Design the bearing for a switch's handle shaft, where it passes through the box wall. Measure z from the wall's outer face, positive inwards.

The shaft's journal is 15.9 mm. The wall is 1.5 mm thick with a 32.2 mm hole. Behind it lies a 5 mm steel frame, z 1.5 to 6.5, with a 22.2 mm hole; this frame, not the wall, must take the load. A cam on the shaft starts at z 7.1. Outside, the handle's inner face is at z -16.2, and a wave washer, 17 x 24 and 0.9 high when fitted, presses between handle and bearing.

Loads across the shaft: 200 N at z -18 from the handle, and 335 N at z 12 from a spring. It turns 100 degrees, 8,000 times, greased. The handle should not wobble.

Two loads overhang the bearing, one at each end, so it is made as long as its neighbours allow: from z -15.3, against the wave washer, to z 7, just under the cam. Over those 22.3 mm the shaft's 0.1 mm of play lets an eye 100 mm out move only about half a millimetre either way.

The spring is the worse load. With 335 N acting 16 mm from the middle, the edge pressure is 335 / (16 x 22.3) x (1 + 6 x 16 / 22.3) = 5 MPa, under 7 with an opposing heave; greased mild steel stands that without a liner.

It is welded to the frame, so it is turned from S235 bar, which welds well; the 16 mm bore is reamed. The outer 16.8 mm is 32 across. It passes through the wall's hole and its shoulder lands on the frame, so the thin wall carries nothing. The 22 mm end centres it in the frame. The same 32 mm face seats the whole wave washer.

The part in build123d (millimetres):

```python
"""Bush."""

from build123d import *

SHEET = 1.5
JOURNAL = 16
PIN_D = 6
PLAY = 0.2
BUSH_D, FLANGE_D, BUSH_TOP = 22, 32, 7
STAND_OFF = 16  # room behind the handle for a hook stick, which pulls it by its eyes
GROOVE_D = 4
GROOVE_W = 0.8
WAVE_H = 0.9
UP = (Align.CENTER, Align.CENTER, Align.MIN)
BUSH = [WAVE_H - PLAY - STAND_OFF, (FLANGE_D, SHEET), (BUSH_D, BUSH_TOP)]


def make_ring(bore, d, height):
    with BuildPart() as ring:
        Cylinder(d / 2, height, align=UP)
        Hole(bore / 2)
    return ring.part


steps = BUSH
bore = JOURNAL
grooves = ()
edge = 0.3

with BuildPart() as piece:
    z = steps[0]
    for d, top in steps[1:]:
        with Locations((0, 0, z)):
            Cylinder(d / 2, top - z, align=UP)
        z = top
    if edge:
        chamfer(piece.edges().sort_by(Axis.Z)[-1], edge)
    if bore:
        Hole(bore / 2)
    for z in grooves:
        with Locations((0, 0, z)):
            add(make_ring(GROOVE_D, PIN_D + 1, GROOVE_W), mode=Mode.SUBTRACT)

result = piece.part
```
